- Closes a cabinet from above and carries the pivot and stop peg of a desktop that turns over it.
- Datum: cabinet centre line (x), front edge (y), upper surface (z).
- Three uprights, 16 thick and 390 deep, centred at x = −491, 0, 491. Bolts with an 11 mm long, 6.3 mm thread at y = 56 and 312; 8 × 30 dowels at y = 88 and 280, 20 deep in the uprights.
- 3 mm back panels behind both bays, centred on y = 368, reaching 4.5 above the underside.
- Pivot at (439, 60): a bush with a 17.8 mm hub reaching to z = −9.5. Under it turns a 40 mm washer whose upper face is at z = −11, with 1 mm of end play. The washer is 3 thick, and the head of the M8 bolt below it is 14 across and 4.4 high.
- Peg at (184, 60): M8, in a T-nut with a 10 mm barrel, driven in from below.
- Up to 450 N down on the peg.
- Binders 320 high stand close below, in a space of 324.
- Dry room; 10,000 a year.

The pivot decides this board. The washer's upper face is 11 below the surface and needs 1 mm of play, so the bush's seat is 10 thick. In 16 mm board that leaves a counterbore 6 deep from below. I make it 42 across for the 40 mm washer, and the seat bore 18 for the 17.8 hub. The washer then lies inside the board, away from the binders. The bolt's head does not: it reaches z = −18.4, which is 2.4 below the underside. The binders have 4 mm above them, so they still pass it by 1.6.

450 N on the peg, between uprights at 0 and 491, gives 52 Nm. Even if only the front 120 mm carried it, less the 10 mm peg hole, the stress would be 11 MPa, which MDF takes.

The board is 998 × 390, routed and lacquered, with 1 mm rounded edges. Its upper face has only the two holes that the pivot and peg need. One stopped groove, 3.5 wide and 5 deep, holds both backs.

The model, in CadQuery:

```python
"""Top. Here z = 0 is the underside; the brief's datum, the upper surface, is at z = 16."""

import cadquery as cq

BOARD = 16
EDGE_R = 1
GROOVE_W = 3.5
GROOVE_DEEP = 5
BAY_W = 475
DEPTH = 390
WIDTH = 2 * BAY_W + 3 * BOARD
SIDE_X = BAY_W + BOARD
BACK_Y = 368
GRID, SYSTEM_D = 32, 5
ROWS = (56, 312)
DOWEL_ROWS = (ROWS[0] + GRID, ROWS[1] - GRID)
BOLT_THREAD = 11
DOWEL = (8, 30, 11)  # diameter, length, depth in the face
PIVOT_INSET, DESK_GAP = 60, 15
PIVOT_X = WIDTH / 2 - PIVOT_INSET
PEG_RADIUS = 255  # from the pivot
WASHER_D = 40
T_NUT_D = 10
PLATE_T = 4
SLEEVE_L = 22
END_PLAY = 1
BUSH_SEAT_D = 18
BUSH_H = DESK_GAP - PLATE_T
BUSH_SEAT_L = SLEEVE_L - BUSH_H - END_PLAY  # the rest of the top is counterbored for the washer; the bolt's head stands 2.4 out of it


def seats(rows):
    return [(x, y) for x in (-SIDE_X, 0, SIDE_X) for y in rows]


dowel_d, _, dowel_in_face = DOWEL

result = (
    cq.Workplane("XY")
    .box(WIDTH, DEPTH, BOARD, centered=(True, False, False))
    .edges("#Z")
    .fillet(EDGE_R)
    # everything is cut upwards from the underside
    .copyWorkplane(cq.Workplane("XY"))
    .pushPoints(seats(ROWS))
    .circle(SYSTEM_D / 2)
    .cutBlind(BOLT_THREAD + 1)
    .pushPoints(seats(DOWEL_ROWS))
    .circle(dowel_d / 2)
    .cutBlind(dowel_in_face)
    # groove for the back
    .pushPoints([(0, BACK_Y)])
    .slot2D(2 * SIDE_X + GROOVE_W, GROOVE_W)
    .cutBlind(GROOVE_DEEP)
    # pivot
    .pushPoints([(PIVOT_X, PIVOT_INSET)])
    .circle(WASHER_D / 2 + 1)
    .cutBlind(BOARD - BUSH_SEAT_L)
    .pushPoints([(PIVOT_X, PIVOT_INSET)])
    .circle(BUSH_SEAT_D / 2)
    .cutBlind(BOARD)
    # peg
    .pushPoints([(PIVOT_X - PEG_RADIUS, PIVOT_INSET)])
    .circle(T_NUT_D / 2)
    .cutBlind(BOARD)
)
```
